A flat brushless motor under an underwater robot needs its upper cover, which also holds the shaft's upper bearing.

Datum is the housing's rim, z up. The housing is Ø118 with a Ø100.05 bore and six M4 threads on a 109 mm circle. The windings, Ø96, reach to 7.5 mm below the rim.

The bearing is 28 × 8 mm and its lower face lies 7 mm below the rim. The lower bearing, elsewhere, takes all thrust. This one must follow the shaft as it warms, pressed down by a disc spring of 27.7 × 17.3 mm. The spring is 0.4 mm thick and 1.1 high when free.

Above the rim there are 9 mm to a tube, at the centre. One of the six screws also holds a zinc anode on top of the cover, 14 mm across and 4 thick, which needs bare metal under it. Sea water outside, 3 bar at test, 1,400 rpm. Ten a year.

The bearing has to line up with the housing, so spigot, O-ring groove and bearing seat are turned in one chucking, from 6061-T6. The spigot is 99.95 mm and 7 mm long, which stops 0.5 mm above the windings. It carries an O-ring of 2 mm cord.

The seat is 28.02 mm, so that the outer ring can slide. It is masked for anodising, which would close that fit. Its depth of 8.8 mm leaves 0.8 for the disc spring, squeezed from 1.1.

The flange is 5 mm thick, inside the 9 mm of headroom. Between rim and bearing boss the underside is hollowed to save weight. The thinnest place is the 3.2 mm over the bearing. Even if the whole lid were that thin, it would see 1.25 · 0.3 · (50 / 3.2)² = 92 MPa at test, against a yield of some 240.

Pressure pushes the lid onto its rim, so six M4 screws only have to keep it there. The anode's seat, round one of their holes, is masked for anodising too.

The part in CadQuery (millimetres):

```python
"""Suction lid. The upper bearing slides in it; the lower one takes the thrust. z = 0 is the spigot's lower end, 7 below the housing's rim."""

import cadquery as cq

CLEARANCE = {2: 2.4, 3: 3.4, 4: 4.5, 5: 5.5, 6: 6.6}  # ISO 273, medium
EDGE = 0.5  # lead-in chamfer of turned pieces
BEARING_D = 28
BEARING_W = 8
SMALL_SQUEEZED = 1.55
SMALL_GROOVE_W = 2.65
HOUSING_D = 118
HOUSING_SCREW_R = 54.5
HOUSING_SCREW_COUNT = 6
BEARING_BOSS_D = 36
STATOR_D = 100
MOTOR_LID_SPIGOT, MOTOR_LID_T, MOTOR_LID_ROOM_D, SLIDING_SEAT_D = 7, 5, 90, BEARING_D + 0.02  # the seat is G6, and masked for anodising
PRELOAD_ROOM = 0.8


def ring_room(outside, z):
    """The room round a bearing's boss."""
    return cq.Workplane("XY", origin=(0, 0, z)).circle(outside / 2).circle(BEARING_BOSS_D / 2)


MOTOR_LID_L = MOTOR_LID_SPIGOT + MOTOR_LID_T
SPIGOT_R = (STATOR_D - 0.05) / 2
FLANGE_R = HOUSING_D / 2
SEAT_R = SLIDING_SEAT_D / 2
SEAT_DEPTH = BEARING_W + PRELOAD_ROOM

MOTOR_LID_OUTSIDE = [
    (SPIGOT_R - EDGE, 0),
    (SPIGOT_R, EDGE),
    (SPIGOT_R, MOTOR_LID_SPIGOT),
    (FLANGE_R - EDGE, MOTOR_LID_SPIGOT),
    (FLANGE_R, MOTOR_LID_SPIGOT + EDGE),
    (FLANGE_R, MOTOR_LID_L - EDGE),
    (FLANGE_R - EDGE, MOTOR_LID_L),
]
MOTOR_LID_INSIDE = [
    (0, MOTOR_LID_L),
    (0, SEAT_DEPTH),
    (SEAT_R, SEAT_DEPTH),
    (SEAT_R, EDGE),
    (SEAT_R + EDGE, 0),
]
MOTOR_LID_GROOVE = (
    cq.Workplane("XY", origin=(0, 0, (MOTOR_LID_SPIGOT - SMALL_GROOVE_W) / 2))
    .circle(STATOR_D / 2)
    .circle(STATOR_D / 2 - SMALL_SQUEEZED)
    .extrude(SMALL_GROOVE_W)
)

lid = (
    cq.Workplane("XZ")
    .polyline(MOTOR_LID_OUTSIDE + MOTOR_LID_INSIDE)
    .close()
    .revolve(360, (0, 0), (0, 1))
    .cut(MOTOR_LID_GROOVE)
    .cut(ring_room(MOTOR_LID_ROOM_D, 0).extrude(MOTOR_LID_SPIGOT))
    .faces(">Z")
    .workplane(origin=(0, 0, MOTOR_LID_L))
    .polarArray(HOUSING_SCREW_R, 0, 360, HOUSING_SCREW_COUNT)
    .hole(CLEARANCE[4])
)

result = lid
```
